We need the body of a two-way shower valve, 40,000 a year. Origin: where the vertical riser's axis crosses the valve's horizontal axis; y points to the wall, which is at y = 63.

- Top, z = 33: a union tail, M14 x 1, 8.1 mm long, with a 12 x 1.5 O-ring under its 16 mm shoulder.
- Below: two hose nipples, M16 x 1, 7.5 mm long, with 14 x 1.5 O-rings. Inlet at y = 0, z = -20.5; hand-shower outlet at y = 35, z = -23.5.
- Front: a 20.3 mm cartridge standing on a floor at y = 2, sealed by a 17.5 x 1.5 O-ring round it at y = -17, and held by an M22 x 1 ring whose thread ends near y = -28 and whose 17 mm hexagon stands out to y = -32.5. Two 6 mm sleeves, 4.3 mm above and below the axis, reach 3 mm into the floor. The upper feeds the riser, the lower the outlet; inlet water surrounds the cartridge.

It carries 5 bar and 2 N m from the knob, and is seen among chromed parts.

Four fine threads and permanent hot water call for brass. A hot forging gives the branched outside with little to cut away; then it is bored, tapped, polished and plated. Barrel, neck and both ports have their axes in one plane, so the forging parts there.

The barrel is 26 mm across round a 20.5 mm chamber. That leaves 2.75 mm of wall, and 2 mm at the M22 thread; 5 bar stresses the chamber wall by only 0.5 x 20.5 / (2 x 2.75) = 1.9 MPa. Neck and ports are 20 mm across, each with a plain O-ring seat and bevel ahead of its thread.

The waterways are straight drillings that meet inside, so no cores or plugs are needed. Two 5.5 mm holes run back from the chamber's floor, 7 and 22 mm deep. A slanted 5.5 mm hole from the neck meets the upper one, and a 7 mm hole from the outlet meets the lower. The inlet's 15 mm boring itself breaks 1.25 mm into the chamber, and a third slanted hole, 7 mm, widens that opening.

The part in CadQuery (millimetres):

```python
"""Diverter body."""

from math import cos, radians, sin, sqrt
import cadquery as cq

LEAD, LEAD_WIDTH = 0.5, 0.3  # 30 degree lead-in for an O-ring
BARREL_D, BARREL_FRONT, BARREL_REAR, PORT_D = 26, -28, 48, 20
NECK_TOP, INLET_END, OUTLET_END, OUTLET_Y = 33, -20.5, -23.5, 35
NIPPLE_THREAD = 16
PORT_TAPPED = 10
PORT_DRILLED = 11.5
UNION_THREAD = 14
NECK_TAPPED, NECK_DRILLED = 10.5, 12
GLAND = 2.2
GLAND_OVER = 0.6
FLOOR_Y = 2
CHAMBER_D = 20.5
RING_D = 22
RING_TAPPED = 22.2
RING_CORE = 20.7
CHAMBER = FLOOR_Y - BARREL_FRONT
WAY_D = 5.5
WAY_R = 4.3
SLEEVE_D = 6
SLEEVE_SEAT = 3


def turned(points, at, along):
    """Revolves a half section of (radius, height) points about an axis through a point."""
    body = cq.Workplane("XZ").polyline(points).close().revolve(360, (0, 0, 0), (0, 1, 0))
    return cq.Workplane(obj=body.val().moved(cq.Plane(origin=at, normal=along).location))


def drilled(d, depth, at, along):
    """A blind hole with the drill's point."""
    return turned([(0, 0), (d / 2, 0), (d / 2, depth), (0, depth + 0.3 * d)], at, along)


PORTS = [(0, INLET_END), (OUTLET_Y, OUTLET_END)]
WAYS = [(WAY_R, 7), (-WAY_R, 22)]  # height and depth of the two ways behind the cartridge
SLANTED_WAYS = [(d, depth, (0, y, z), (0, cos(radians(angle)), sin(radians(angle))))
                for d, depth, y, z, angle in ((WAY_D, 32, -3, NECK_TOP, -67), (7, 16, 1.2, INLET_END, 125), (7, 26, OUTLET_Y + 3, OUTLET_END, 125))]


def diverter_forging():
    """The body's outside."""
    r, rounding = BARREL_D / 2, 1.5
    dome = (r**2 + 1) / 2  # radius of the rear end, which rises by 1
    dome_y = BARREL_REAR - dome
    rise = sqrt((dome - rounding) ** 2 - (r - rounding) ** 2)  # from the dome's centre to the rounding's
    scale = dome / (dome - rounding)
    body = (
        cq.Workplane("XY")
        .moveTo(0, BARREL_FRONT)
        .lineTo(r, BARREL_FRONT)
        .lineTo(r, dome_y + rise)
        .tangentArcPoint((scale * (r - rounding), dome_y + scale * rise), relative=False)
        .tangentArcPoint((0, BARREL_REAR), relative=False)
        .close()
        .revolve(360, (0, 0, 0), (0, 1, 0))
    )
    for y, end in [(0, NECK_TOP), *PORTS]:
        body = body.union(cq.Workplane("XY", origin=(0, y, 0)).circle(PORT_D / 2).extrude(end))
    for y, radius in ((0, 2), (OUTLET_Y, 1.2)):
        body = (
            body.edges()
            .filter(lambda e: e.geomType() == "BSPLINE" and abs(e.Center().y - y) < PORT_D / 2 + 1)
            .fillet(radius)
        )
    return body


def sealed_port(d, tapped, at, along):
    """A thread of pitch 1 behind an O-ring's seat."""
    seat = (d + GLAND_OVER) / 2
    return turned(
        [(0, 0), (seat + LEAD_WIDTH, 0), (seat, LEAD), (seat, GLAND), (d / 2, GLAND), (d / 2, tapped), (0, tapped)],
        at, along,
    )


body = diverter_forging()
body = body.cut(turned(
    [
        (0, 0), (CHAMBER_D / 2, 0), (CHAMBER_D / 2, RING_CORE - LEAD), (RING_D / 2 - 0.5, RING_CORE),
        (RING_D / 2 - 0.5, RING_TAPPED), (RING_D / 2, RING_TAPPED), (RING_D / 2, CHAMBER), (0, CHAMBER),  # M22 x 1
    ],
    (0, FLOOR_Y, 0), (0, -1, 0),
))
body = body.cut(drilled(UNION_THREAD - 1, NECK_DRILLED, (0, 0, NECK_TOP), (0, 0, -1)))
body = body.cut(sealed_port(UNION_THREAD, NECK_TAPPED, (0, 0, NECK_TOP), (0, 0, -1)))
for y, end in PORTS:
    body = body.cut(cq.Workplane("XY", origin=(0, y, end)).circle((NIPPLE_THREAD - 1) / 2).extrude(PORT_DRILLED))
    body = body.cut(sealed_port(NIPPLE_THREAD, PORT_TAPPED, (0, y, end), (0, 0, 1)))
for z, depth in WAYS:
    body = body.cut(cq.Workplane("XZ", origin=(0, FLOOR_Y, z)).circle((SLEEVE_D + 0.1) / 2).extrude(-SLEEVE_SEAT))
    body = body.cut(drilled(WAY_D, depth, (0, FLOOR_Y, z), (0, 1, 0)))
for way in SLANTED_WAYS:
    body = body.cut(drilled(*way))

result = body
```
